A hollow steel beam carries guide ways on its front, and M8 studs hold them. Each stud runs right through the beam and is tightened with a nut (13 mm across flats) at the rear. I need the piece that keeps the nut from pulling the thin walls together.

Measure from the inner face of the front wall: the rear wall lies from 190 to 195 mm, and both walls are 5 mm thick. The stud passes the front wall in a 9 mm hole, and the rear wall has a 16.25 mm hole in line with it. Preload is up to 15 kN. The beam is welded and painted, and the nut must stay reachable from behind. There are 28 studs in a beam and two beams a year, so 56 pieces.

The preload has to go from the nut to the front wall without touching the rear one, so this is a plain strut round the stud. Precision tube, sawn to length, needs no machining. S235 welds to the beam without trouble.

The bore is 9 mm, the same clearance on the M8 stud as in the front wall. With 16 mm outside, the section is π/4 × (16² − 9²) = 137 mm², and 15 kN gives 109 MPa, under half the yield stress. The 16 mm end also carries the flats of a 13 mm nut.

Length is 197 mm. It stands on the inside of the front wall and comes out 2 mm behind the rear one, so the nut lands on the sleeve and never on the wall. That edge also gives the weld a place to sit.

The part in CadQuery (millimetres):

```python
"""Screw sleeve."""

import cadquery as cq

CLEAR = {3: 3.4, 4: 4.5, 5: 5.5, 6: 6.6, 8: 9, 10: 11, 12: 13.5, 16: 17.5}
BOX_D = 200
BOX_WALL = 5
SLEEVE_D, SLEEVE_PROUD = 16, 2  # a sleeve leads each stud of the ways through the box

inside = CLEAR[8]
outside = SLEEVE_D
height = BOX_D - BOX_WALL + SLEEVE_PROUD

result = cq.Workplane("XY").circle(outside / 2).circle(inside / 2).extrude(height)
```
